- Inner ring of a tapered roller bearing for a wheel hub. It passes shaft load to 17 rollers, guides them by their large ends and keeps them from sliding off when the outer ring is away.
- Datum: the ring's back face and axis. Width 16 mm by standard.
- Shaft 30 mm k6; bore limits 0/-0.012. A 36 mm shoulder with R1 fillet meets the back face.
- Roller axes lean 12.04° and meet at an apex 117.23 mm above the datum. Half-taper 2°.
- From the apex, each roller runs from 105.25 to 116.72 mm along its axis. Its large end is a 110 mm radius sphere with an R0.7 corner.
- Circle inside the rollers' small ends: 36.9 mm. Caged rollers lift about 0.3 mm, or 0.7 mm during assembly.
- Cage inside diameter: 41.6 mm at the front, 51 mm near the back.
- 5 kN radial, 3 kN thrust, 25 kN strikes; grease, up to 120 °C.
- 500,000 a year.

The rollers fix the raceway: 12.04° less 2° gives 10.04°, through the same apex. What remains is to hold the rollers at both ends.

At the large end, a 46 mm rib has a face sloped at 10.7°, tangent to the roller's sphere. Contact falls 21.8 mm from the axis, clear of the rib's undercut and edge chamfer. At the small end, a 38.2 mm rib stands 0.65 mm in radius above the rollers' inner circle. That is more than the 0.3 mm they can lift in the cage, but less than the 0.7 mm they give during assembly. It leaves them 0.3 mm of end play.

Both rib feet have R0.5 reliefs where the grinding wheels run out. The wall over the bore is thinnest at the small relief, 3.2 mm. The bore's 1.5 mm back radius clears the shaft fillet.

100Cr6 at 61 HRC resists denting in strikes. The ring is turned from tube, hardened, then ground, with raceway and rib honed.

The model, in CadQuery:

```python
"""Cone."""

import cadquery as cq
from math import cos, radians, sin, sqrt, tan

BORE = 30
WIDTH = 17.25
EDGE = 0.3  # chamfers
CUP_THROAT = 49.99
CUP_ANGLE = 14 + 2 / 60 + 10 / 3600
TAPER = 2
END_SPHERE = 110  # radius of the large end, 94% of its distance from the apex
CONE_WIDTH = 16
SMALL_RIB_D = 38.2
SMALL_RIB_WIDTH = 2  # leaves the rollers 0.3 of end play
THRUST_RIB_D, THRUST_RIB_WIDTH, THRUST_RIB_ANGLE, THRUST_RIB_EDGE = 46, 2.3, 10.7, 0.2
BORE_RADIUS = 1.5  # clears the spindle's R1 fillet, and leaves a face for its 36 shoulder
RELIEF = 0.5  # radius of the groove at the foot of each rib, where the wheels run out and oil collects
RELIEF_DEPTH, UNDERCUT = 0.2, 0.15  # into the raceway at the small rib, and into the thrust rib's face
RUN_OUT = 0.6  # from the thrust rib to the raceway's end, which lies under the rollers' corners
ROLLER_ANGLE, CONE_ANGLE = CUP_ANGLE - TAPER, CUP_ANGLE - 2 * TAPER
APEX = WIDTH + CUP_THROAT / 2 / tan(radians(CUP_ANGLE))  # above the cone's back face
RACEWAY_LENGTH = (APEX - THRUST_RIB_WIDTH) / cos(radians(CONE_ANGLE))  # from the apex to the thrust rib
LARGE_END, ROLLER_D = RACEWAY_LENGTH * cos(radians(TAPER)), 2 * RACEWAY_LENGTH * sin(radians(TAPER))
END_BULGE = END_SPHERE - sqrt(END_SPHERE**2 - (ROLLER_D / 2) ** 2)


def ray(angle, length):
    """(r, z) at a length from the apex, along a line at an angle to the axis."""
    a = radians(angle)
    return cq.Vector(length * sin(a), APEX - length * cos(a))


def slope(angle, z, across=0):
    """(r, z) at a height on that line, or on its parallel."""
    a = radians(angle)
    return cq.Vector((APEX - z) * tan(a) + across / cos(a), z)


def thrust_rib(r, ahead=0):
    """(r, z) on the rib face, which is tangent to the rollers' end spheres, or ahead of it."""
    a = radians(THRUST_RIB_ANGLE)
    touch = ray(ROLLER_ANGLE, LARGE_END + END_BULGE - END_SPHERE) + cq.Vector(sin(a), -cos(a)) * END_SPHERE
    return cq.Vector(r, touch.y + (r - touch.x) * tan(a) + ahead / cos(a))


def groove_edge(angle, depth):
    """Distance from a groove's centre to its edge on a face at an angle: in r on the thrust rib, in z on the raceway."""
    a, across = radians(angle), RELIEF - depth
    along = sqrt(RELIEF**2 - across**2)
    return across * sin(a) + along * cos(a)


RIB_TOP = thrust_rib(THRUST_RIB_D / 2)
RIB_FACE_START = thrust_rib(THRUST_RIB_D / 2 - THRUST_RIB_EDGE * cos(radians(THRUST_RIB_ANGLE)))
RACEWAY_END = ray(CONE_ANGLE, RACEWAY_LENGTH - RUN_OUT)
THRUST_GROOVE = thrust_rib(RACEWAY_END.x + RELIEF, RELIEF - UNDERCUT)
RIB_FACE_END = thrust_rib(THRUST_GROOVE.x + groove_edge(THRUST_RIB_ANGLE, UNDERCUT))
SMALL_FOOT = slope(CONE_ANGLE, CONE_WIDTH - SMALL_RIB_WIDTH)
SMALL_GROOVE = slope(CONE_ANGLE, SMALL_FOOT.y - RELIEF, RELIEF - RELIEF_DEPTH)
RACEWAY_TOP = slope(CONE_ANGLE, SMALL_GROOVE.y - groove_edge(CONE_ANGLE, RELIEF_DEPTH))
BORE_ARC = BORE_RADIUS * (1 - sqrt(0.5))

result = (
    cq.Workplane("XZ")
    # back face
    .moveTo(BORE / 2 + BORE_RADIUS, 0)
    .lineTo(THRUST_RIB_D / 2 - EDGE, 0)
    .lineTo(THRUST_RIB_D / 2, EDGE)
    # thrust rib and its groove
    .lineTo(THRUST_RIB_D / 2, RIB_TOP.y - THRUST_RIB_EDGE)
    .lineTo(RIB_FACE_START.x, RIB_FACE_START.y)
    .lineTo(RIB_FACE_END.x, RIB_FACE_END.y)
    .threePointArc((THRUST_GROOVE.x, THRUST_GROOVE.y - RELIEF), (RACEWAY_END.x, THRUST_GROOVE.y))
    # raceway
    .lineTo(RACEWAY_END.x, RACEWAY_END.y)
    .lineTo(RACEWAY_TOP.x, RACEWAY_TOP.y)
    # small rib and its groove
    .threePointArc((SMALL_GROOVE.x - RELIEF, SMALL_GROOVE.y), (SMALL_GROOVE.x, SMALL_FOOT.y))
    .lineTo(SMALL_RIB_D / 2, SMALL_FOOT.y)
    .lineTo(SMALL_RIB_D / 2, CONE_WIDTH - EDGE)
    # front face
    .lineTo(SMALL_RIB_D / 2 - EDGE, CONE_WIDTH)
    .lineTo(BORE / 2 + EDGE, CONE_WIDTH)
    .lineTo(BORE / 2, CONE_WIDTH - EDGE)
    # bore
    .lineTo(BORE / 2, BORE_RADIUS)
    .threePointArc((BORE / 2 + BORE_ARC, BORE_ARC), (BORE / 2 + BORE_RADIUS, 0))
    .close()
    .revolve(360, (0, 0), (0, 1))
)
```
